Needed: 900 pins a year, three for each handler, to join the fork-tilting linkage.

Interfaces, measured from the middle of the joint:
- two outer plates, each 20 mm thick, with 82 mm between them and 50 mm holes;
- between them an eye 80 or 81 mm wide, also bored 50 mm, which swings on the pin;
- side walls 116 mm to left and right, which the joint must pass between; with the boom down and the forks level, it stands clear of them.

The worst joint carries 416 kN across the pin, when the tilt cylinder reaches relief pressure. There is next to no force along the pin. A mechanic must be able to take it out on site with hand tools. Mud, rain and grease are normal.

With almost no force along the pin, a thin head at one end and a standard circlip at the other will hold it, and pliers are enough to release it.

The shank is 49.7 mm, for 0.3 mm of play in the 50 mm holes. Under the head it has 125.5 mm to the groove: 122 mm of plates and gap, 3 mm for what they can be over size, and 0.5 mm of play. Each rolled plate can be about 1 mm over size, and welding can open the gap by another 1 mm. With the 0.5 mm alone, the groove could end up 2.5 mm short and the circlip wouldn't go in. On plates and a gap of nominal size the pin has 3.5 mm of play; with next to no force along it, that does no harm. The groove is 47 mm across, to DIN 471. The head is 62 mm across and 6 mm thick, and the whole pin is 139.5 mm long, well inside the side walls. It is too long to be drawn out between them, so it is taken out with the boom down and the forks level.

Shear is 416,000 / (2 x 1,940) = 107 MPa. Taking the supports at mid-plate, bending is 208,000 x 30.75 / 12,050 = 531 MPa. Mild steel would bend, so I use 42CrMo4, turned from bar and hardened and tempered to 32 HRC. It is zinc plated against rust, and the plain end is chamfered for assembly.

CAD program (OpenSCAD, mm):

```openscad
// Link pin. The head stands on z = 0 and the shank points to -z; the middle of the joint is at z = -61.

$fn = 96;

CLEVIS_GAP = 82;
CLEVIS_T = 20;
CLEVIS_W = CLEVIS_GAP + 2 * CLEVIS_T;
PIN_PLAY = 0.3;
OVERSIZE = 3;  // what two rolled plates and the welded gap can be over size together
SLIP = 0.5;
CIRCLIP = [[40, 37.5, 1.75], [50, 47, 2], [70, 67, 2.5]];  // DIN 471: shaft, groove, thickness

d = 50;
grip = CLEVIS_W;
head = 6;
collar = 6;

size = CIRCLIP[search(d, CIRCLIP)[0]];
groove = size[1];
clip = size[2];
r = (d - PIN_PLAY) / 2;
start = -grip - OVERSIZE - SLIP;

// A profile (r, z) turned about z.
module turned(corners) {
    rotate_extrude()
        polygon(corners);
}

turned([
    [0, head],
    [d / 2 + collar - 1, head],
    [d / 2 + collar, head - 1],
    [d / 2 + collar, 0],
    [r, 0],
    [r, start],
    [groove / 2, start],
    [groove / 2, start - clip - 0.15],
    [r, start - clip - 0.15],
    [r, start - clip - 4],
    [r - 2, start - clip - 6],
    [0, start - clip - 6],
]);
```
